Middle member of a three-part telescope on a robot arm, five a year, indoors. Positions are from the last hinge and the centre line, fully out. It slides 95 mm back, to a wall at x = 125.7, in a box 44.8 x 42.8 mm inside that ends at x = 268. The box is open by 20.8 mm above and below, and its end wall stands only 21 mm from the centre line there, so that fins can pass. The openings' inner edges are rounded to 3 mm, all but the far upper one, to clear coves at the fins' feet. Screws at x = 256.5, z = -15 run in that box's side slots. A bar, 21.4 mm wide, z = -12 to -6, reaches in to x = 268 and takes side load. The tip, 38.4 x 36.4 mm with 10.6 mm rails above and below, starts at x = 345 and slides back 55 mm; its side screws stand at x = 378.5, z = -1.5. Two 14 mm springs and a line share an axis at z = 4; the rear spring ends at x = 337.5, and a 10 mm tube fixed to the box guides it from inside up to x = 225. A carriage with 1 kg, 1.5 kg in all, rides over on 14.4 mm posts, above and below. They end 34.7 mm from the centre line, with only 7 mm rollers further in, and widen to 20.4 mm from 40 mm outward. Its belt, 4 mm wide and 2.2 mm thick, must pass 10.4 mm from centre, far side, above. Under the belt, a toothed ramp fixed to the box reaches on to x = 296, at z = 21.4 to 27.3 and from 8.2 mm off centre outward.

Sliding fit comes first. The member is a rounded box, 44.2 x 42.2 mm with 2.6 mm walls, so it has 0.3 mm a side in the outer box and round the tip. It is printed in PLA standing on its front end, which keeps the sliding faces upright. The spring sleeve's rim at x = 341, the bulkhead's front face at x = 290 and the ribs' front ends at x = 268 then start in the air, and are printed on support: 49 mm and 100 mm of it from the bed, and 18 mm from the bulkhead. Fully out, 47 mm still overlaps the outer box.

Two 3 mm ribs run 0.3 mm beside the guide bar and take the side load. A 4 mm bulkhead stiffens the box at x = 286. Beyond it the box is open by 13 mm above and 14.8 mm below, for the tip's rails.

A sleeve with a 15.2 mm bore keeps the rear spring from buckling and ends in a 2 mm floor. From there a 10 mm spigot guides the tip's spring, with a 4 mm hole for the line.

Fins 14.8 mm apart guide the carriage's posts. The far upper one is cranked inward, so that the belt's teeth end at 7.9 + 2.2 = 10.1 mm and pass at 10.4.

CAD program (CadQuery, mm):

```python
"""Telescope middle. Open above and below from its bulkhead on, for the tip's rails."""

import math

import cadquery as cq

SHORT = 100
PLAY = 0.3
PILOT = 2.3
WALL, COVE_R = 2.6, 3
OUTER_X = (121.5, 268)
OUTER_WALL_END, MIDDLE_STROKE, TIP_STROKE = 125.7, 95, 55
MIDDLE_HALF, MIDDLE_X = (22.1, 21.1), (OUTER_WALL_END + MIDDLE_STROKE, 390)
MIDDLE_RELIEF = (249, 14, -8)  # its lower corners are left out before this x, beyond this y and under this z
BAR_HALF = 10.7
BAR_Z = (-12, -6)
BAR_ROOM = 0.8
TIP_X = (345, SHORT + 350)
FIN_FOOT, LOWER_FIN_CHAMFER = 21.4, 5
MIDDLE_FIN_Y, MIDDLE_FIN = (7.4, 10.1), [(217, 34), (226, 39.8), (374, 39.8), (390, 29.5)]
BELT_FIN_Y, BELT_FIN_TOP_Y, BELT_FIN_Z = (5.6, 7.9), 9.2, (32.1, 34.4)  # the middle's far upper fin is cranked inward, so that its belt slides into the outer member
SLOT_W = 6
MIDDLE_PIN = (256.5, -15)
TIP_PIN = (378.5, -1.5)
MIDDLE_SLOT_START = 263
PULLEY_R = 4
BULKHEAD, SPRING_RECESS = 4, 1.5
SPRING_D = 14
SLEEVE_BORE, SLEEVE_D, CUP_FLOOR_X = 15.2, 18, (337.5, 339.5)  # round the springs, and the floor between them
TUBE_D = 10
BOTH = (1, -1)
BULKHEAD_X = (TIP_X[0] - TIP_STROKE - BULKHEAD, TIP_X[0] - TIP_STROKE)
CUP_END = CUP_FLOOR_X[1] + SPRING_RECESS


def slab(x, y, z):
    """A block between two values on each axis."""
    size = [abs(b - a) for a, b in (x, y, z)]
    return cq.Workplane().box(*size).translate(tuple(sum(span) / 2 for span in (x, y, z)))


def rod(start, end, d):
    """A cylinder along the spring's axis."""
    return cq.Workplane("YZ", origin=(start, 0, PULLEY_R)).circle(d / 2).extrude(end - start)


def plate(points, y, thickness):
    """A polygon in x and z, extruded along y from the given value."""
    return cq.Workplane("XZ", origin=(0, y, 0)).polyline(points).close().extrude(-thickness)


def sleeve(half, x, radius):
    """A rounded box along x, hollow throughout, with its near end chamfered."""
    w, h = half
    outside = slab(x, (-w, w), (-h, h)).edges("|X").fillet(radius).faces("<X").edges().chamfer(0.6)
    inside = slab(x, (WALL - w, w - WALL), (WALL - h, h - WALL)).edges("|X").fillet(radius - WALL)
    return outside.cut(inside)


def fins(body, crest, ys, half, x):
    """Two fins above and two below, which carry the track on; their tails reach back over the member before."""
    foot = half[1] - WALL
    tail = [(x[0], foot), (x[0], FIN_FOOT), (crest[0][0], FIN_FOOT), *crest[:2]]
    lower_nose = [(x[1] - LOWER_FIN_CHAMFER, crest[2][1]), (x[1], crest[2][1] - LOWER_FIN_CHAMFER)]
    for sy in BOTH:
        for sz, nose in ((1, crest[2:]), (-1, lower_nose)):
            side = [*tail, *nose, (x[1], foot)]
            body = body.union(plate([(u, sz * v) for u, v in side], sy * ys[0], sy * (ys[1] - ys[0])))
    return body


def coves(body, x, y, z, r):
    """Blends the fins into the shoulders. The belts run past the fourth corner, which stays sharp."""
    mid = r * (1 - math.sqrt(0.5))
    for sy, sz in ((-1, 1), (-1, -1), (1, -1)):
        body = body.union(
            cq.Workplane("YZ", origin=(x[0], 0, 0))
            .moveTo(sy * y, sz * z)
            .lineTo(sy * (y + r), sz * z)
            .threePointArc((sy * (y + mid), sz * (z + mid)), (sy * y, sz * (z + r)))
            .close()
            .extrude(x[1] - x[0])
        )
    return body


(half_w, half_h), (inner, outer) = MIDDLE_HALF, MIDDLE_FIN_Y
relief_end, relief_y, relief_z = MIDDLE_RELIEF
cranked, foot, top = (OUTER_X[1] - 10, MIDDLE_X[1]), half_h - WALL, MIDDLE_FIN[1][1]

part = sleeve(MIDDLE_HALF, MIDDLE_X, 4.5)
part = fins(part, MIDDLE_FIN, MIDDLE_FIN_Y, MIDDLE_HALF, (MIDDLE_X[0] + 1, MIDDLE_X[1]))
part = coves(part, (MIDDLE_X[0] + 1, MIDDLE_X[1]), outer, half_h, COVE_R)

side_slots = (
    cq.Workplane("XZ")
    .center((MIDDLE_SLOT_START + TIP_PIN[0]) / 2, TIP_PIN[1])
    .slot2D(TIP_PIN[0] - MIDDLE_SLOT_START - 0.4 + SLOT_W, SLOT_W)
    .extrude(half_w, both=True)
)
part = (
    part.union(slab(BULKHEAD_X, (1 - half_w, half_w - 1), (WALL - 0.5 - half_h, half_h - WALL + 0.5)))
    .cut(side_slots)
    .union(slab(BULKHEAD_X, (WALL - half_w, half_w - WALL), (-10, 10)))
    .cut(slab(BULKHEAD_X, (-BAR_HALF - BAR_ROOM, BAR_HALF + BAR_ROOM), (BAR_Z[0] - BAR_ROOM, BAR_Z[1] + BAR_ROOM)))
)

for s in BOTH:
    pin_hole = cq.Workplane("XZ", origin=(MIDDLE_PIN[0], s * half_w, MIDDLE_PIN[1])).circle(PILOT / 2).extrude(s * 12)
    part = (
        part.cut(slab((BULKHEAD_X[1], MIDDLE_X[1]), (-inner, inner), (s * foot, s * half_h)))
        .cut(slab((MIDDLE_X[0], relief_end), (s * relief_y, s * half_w), (-half_h, relief_z)))
        .union(slab((relief_end, MIDDLE_PIN[0] + 4.5), (s * 11, s * (half_w - 1.5)), (1.5 - half_h, MIDDLE_PIN[1] + 4.5)))
        .union(slab((MIDDLE_X[0], OUTER_X[1]), (s * (BAR_HALF + PLAY), s * relief_y), (-foot, BAR_Z[1])))
        .cut(pin_hole)
    )

band = [(cranked[0] - 10, foot), (cranked[0] - 10, BELT_FIN_Z[1]), (MIDDLE_X[1] - 8, BELT_FIN_Z[1]), MIDDLE_FIN[-1], (MIDDLE_X[1], foot)]
part = (
    part.union(plate(band, BELT_FIN_Y[0], inner - BELT_FIN_Y[0]))
    .cut(slab(cranked, (BELT_FIN_Y[1], outer), (half_h, BELT_FIN_Z[0])))
    .cut(slab(cranked, (BELT_FIN_TOP_Y, outer), (BELT_FIN_Z[0], top)))
)

# Keeps the spring from buckling beyond its guide tube; the bore has a lead-in chamfer.
lead = 0.6
spring_bore = (
    cq.Workplane("XY", origin=(0, 0, PULLEY_R))
    .polyline([
        (MIDDLE_X[0], 0),
        (MIDDLE_X[0], SLEEVE_BORE / 2 + lead),
        (MIDDLE_X[0] + lead, SLEEVE_BORE / 2),
        (CUP_FLOOR_X[0], SLEEVE_BORE / 2),
        (CUP_FLOOR_X[0], 0),
    ])
    .close()
    .revolve(360, (0, 0), (1, 0))
)
part = (
    part.union(rod(MIDDLE_X[0], CUP_END, SLEEVE_D))
    .cut(spring_bore)
    .cut(rod(CUP_FLOOR_X[1], CUP_END, SPRING_D + 0.8))
    .union(rod(CUP_FLOOR_X[1], MIDDLE_X[1], TUBE_D))  # guides the tip's spring
    .cut(rod(CUP_FLOOR_X[0], MIDDLE_X[1], 4))  # for the line
)

result = part
```
